Eight pivots join the links of a duct robot's arm. At each, something must keep the link from sliding off the end of its pin.

From the pin's end face, outwards positive:
- the pin is 10 mm across, with an M4 thread 10 mm deep in its end;
- the link's outer face lies at −0.2 mm, and must stay free to turn;
- the link's hole is 12.8 mm across at that face, with its chamfer.

Side thrust is about 20 N. The arm passes close to duct walls and loose leads, so nothing there may catch. It must come off with a hexagon key, for new bushes. Make 480 a year.

The cap only has to be larger than the link's hole and to sit firmly on the pin. At 14 mm across it overlaps the 12.8 mm chamfer by 0.6 mm all round. That ring is 25 mm², so 20 N of thrust press it with under 1 MPa. It seats on the pin's end face, which leaves the link its 0.2 mm of play however hard the screw is tightened.

The thickness is 6 mm. A counterbore 7.5 across and 4 deep takes the head of an M4 cap screw flush, and 2 mm stay under it. A 10 mm screw then reaches 8 mm into the pin. The outer edge has a 1.5 mm chamfer, so walls and leads slide over it.

It is all round, so at 480 a year I turn and counterbore it from 6061 bar and only face the back in a second step. Tumbling takes off the burrs before anodising.

CAD program (CadQuery, mm):

```python
"""Pivot cap."""

import cadquery as cq

CLEAR = {3: 3.4, 4: 4.5, 5: 5.5, 6: 6.6}  # ISO 273 clearance holes
CAP_D, CAP_T, CAP_EDGE, CAP_CBORE, CAP_SUNK = 14, 6, 1.5, 7.5, 4

cap = (
    cq.Workplane("XY")
    .circle(CAP_D / 2)
    .extrude(CAP_T)
    .faces(">Z")
    .edges()
    .chamfer(CAP_EDGE)
    .faces(">Z")
    .workplane(origin=(0, 0, CAP_T))
    .cboreHole(CLEAR[4], CAP_CBORE, CAP_SUNK)
)

result = cap
```
